- Holds a thermal fuse against the underside of a hot steel sheet, so that the fuse feels the sheet's temperature. If it lets go, the grill's last protection is lost.
- Fuse: a sleeved cylinder, 5 mm in diameter and 24 mm long, with a lead at each end. It lies flat against the sheet.
- Sheet: 0.4 mm, with one 3.2 mm hole, 9 mm to the side of the fuse's axis, level with its middle.
- The fuse is laid in place first; this part then comes over it from below.
- The sleeve must not be cut or crushed.
- Normally about 120 °C, up to 192 °C in a fault, for the grill's whole life.
- One per grill, 100,000 a year.

With one hole beside the fuse, the natural shape is a saddle with a single foot. A plastic strap would creep at 120 °C and lose contact, so the clip is 0.5 mm stainless steel 304, which also needs no plating.

The foot lies flat on the sheet and takes one rivet. From there the strip turns down, runs round the fuse in a half circle of 2.5 mm inner radius, and rises again on the far side. That far leg stops 1 mm short of the sheet. The saddle is therefore open towards the sheet and can be placed over a fuse that already lies there.

The half circle sits 0.1 mm closer to the sheet than the fuse needs. Closing the rivet springs the clip by that much and presses the fuse on. At 10 mm wide it spreads this pressure along the sleeve.

It is cut from strip and formed on a multi-slide, with no scrap-heavy blank.

The model, in CadQuery:

```python
"""Fuse clip."""

import cadquery as cq

RIVET_HOLE = 3.2
FUSE_D = 5
CLIP_T, CLIP_W, CLIP_TAIL, CLIP_REACH, CLIP_LEG = 0.5, 10, 6, 9, 1.4  # a saddle: its rivet closes it 0.1 on to the fuse's sleeve

leg = CLIP_REACH - FUSE_D / 2
far_leg = CLIP_REACH + FUSE_D / 2
bend = 2 * CLIP_T
fuse_z = -bend - CLIP_LEG

# The section of the bent strip
clip = (
    cq.Workplane("YZ")
    .moveTo(-CLIP_TAIL, 0)
    .lineTo(leg - bend, 0)
    .tangentArcPoint((leg, -bend), relative=False)
    .lineTo(leg, fuse_z)
    .tangentArcPoint((far_leg, fuse_z), relative=False)
    .lineTo(far_leg, fuse_z + CLIP_LEG)
    .lineTo(far_leg + CLIP_T, fuse_z + CLIP_LEG)
    .lineTo(far_leg + CLIP_T, fuse_z)
    .tangentArcPoint((leg - CLIP_T, fuse_z), relative=False)
    .lineTo(leg - CLIP_T, -bend)
    .tangentArcPoint((leg - bend, -CLIP_T), relative=False)
    .lineTo(-CLIP_TAIL, -CLIP_T)
    .close()
    .extrude(CLIP_W / 2, both=True)
)

result = clip.faces(">Z").workplane(origin=(0, 0, 0)).hole(RIVET_HOLE)
```
